The lifting arm of a trolley jack is a channel of 4 mm S355 steel, open underneath. Its lower edges need reinforcing, one piece on each flank. Positions are from the arm's shaft, with the arm lowered.

- The load, up to 18.4 kN, presses down 260 mm in front of the shaft and squeezes the lower edges.
- The top web stops 211 mm in front of the shaft; beyond that only the flanks carry.
- The flanks' inner faces are 86 mm apart, their lower edges about 80 mm below the shaft.
- A lightening hole of 22 mm lies in each flank, 145 mm forward and 48 mm down.
- Moving plates beside the flanks come forward to 90 mm in front of the shaft.
- A saddle base 66 mm wide sits between the flanks at the front.
- The frame's front tie rod, 10 mm thick, crosses under the arm; its middle is 178 mm in front of the shaft and 88 mm below it.
- The arm is welded, then powder coated. 8,000 pieces a year.

The lower edge is furthest from the web and in compression, so metal works best there. A flat bar 12 mm high and 4 mm thick, laid against the flank's inside, doubles the edge to 8 mm.

It runs from 230 to 95 mm in front of the shaft. The front end reaches 19 mm past the end of the web, so the channel doesn't change section all at once. The rear end stops 5 mm short of the moving plates. There the arm carries 18.4 kN × 165 mm = 3.0 kN·m.

The bar's top is 68.5 mm below the shaft, clear of the lightening hole, and its inner face leaves 6 mm beside the saddle base. S355 welds to the arm without trouble. Sawn flat bar needs no other work, and it is coated with the arm.

The model, in FreeCAD:

```python
"""Arm stiffener. The arm's shaft is at x = z = 0 and forward is -x; y = 0 is the middle of the bar's thickness, which sits 41 mm from the arm's middle."""

import FreeCAD as App
import Part
from FreeCAD import Vector

SHAFT = Vector(326, 0, 113)  # this and the tie rod are (x, 0, z) on the frame, from the front axle and the floor
FRONT_TIE_ROD = Vector(148, 0, 25)
TIE_D = 10
ARM_T = 4
ARM_FLOOR = FRONT_TIE_ROD.z + TIE_D / 2 + 2.5 - SHAFT.z  # lowered, it just clears the front tie rod
STIFFENER_FROM = -230
STIFFENER_TO = -95
STIFFENER_H = 12

result = Part.makeBox(
    STIFFENER_TO - STIFFENER_FROM, ARM_T, STIFFENER_H,
    Vector(STIFFENER_FROM, -ARM_T / 2, ARM_FLOOR),
)
Part.show(result)
```
